We need a stop that keeps a plastic ball cage inside a steel sleeve, one at each end, 100,000 a year.

Taking the sleeve's end face as zero and measuring inward, the way in is 29.2 mm across. It passes a seal's undercut, 29.9 mm across, from 0.7 to 1.4 mm deep, where the stop must not catch. The stop's own groove is 30.2 mm across, from 1.9 to 2.8 mm deep. The cage's end is 28.7 mm across and lies just inside the groove; a rubber seal rests against the stop's outer face. A 20 mm shaft runs through the middle.

The cage pushes with 5 N at most when the travel reverses. It is greased and sees −20 to 80 °C. Assembly is one push from the end, and it never has to come out.

A split ring that springs into the groove needs no other fastening. It is blanked flat from hardened spring strip, so there is nothing to bend or heat-treat afterwards.

Free, it is 30.4 mm across, so it presses lightly on the groove's 30.2 mm floor. Passing the 29.2 mm mouth shortens its circumference by π × 1.2 = 3.8 mm, and the 5 mm gap allows that. At 0.8 mm thick it can't drop into the 0.7 mm undercut, yet it fits the 0.9 mm groove.

The bore is 26.9 mm. That covers the cage's rim by 0.9 mm and keeps the ring 1.75 mm wide. Closing it through a funnel then bends it to about 206,000 × 0.875 × (1/13.7 − 1/14.3) = 550 MPa, and somewhat more opposite the gap, which hardened strip springs back from; a wider ring would be stressed more. The corners at the gap are rounded 0.5 mm.

The model, in CadQuery:

```python
"""End ring. A split ring, at its free size; a funnel closes it to pass the mouth.

Its inner face lies on z = 0, 2.7 mm in from the sleeve's end face; +z points out of the sleeve.
"""

import cadquery as cq

GROOVE_D = 30.2
RING_D = GROOVE_D + 0.2  # free size: it presses on the groove's floor
RING_BORE, RING_T = 26.9, 0.8
RING_GAP, RING_CORNER = 5, 0.5

gap = cq.Workplane("XY").center(-RING_D / 2, 0).rect(RING_D, RING_GAP).extrude(RING_T)

ring = (
    cq.Workplane("XY")
    .circle(RING_D / 2)
    .circle(RING_BORE / 2)
    .extrude(RING_T)
    .cut(gap)
    .edges("|Z")
    .filter(lambda e: e.Center().x < 0)
    .fillet(RING_CORNER)
)

result = ring
```
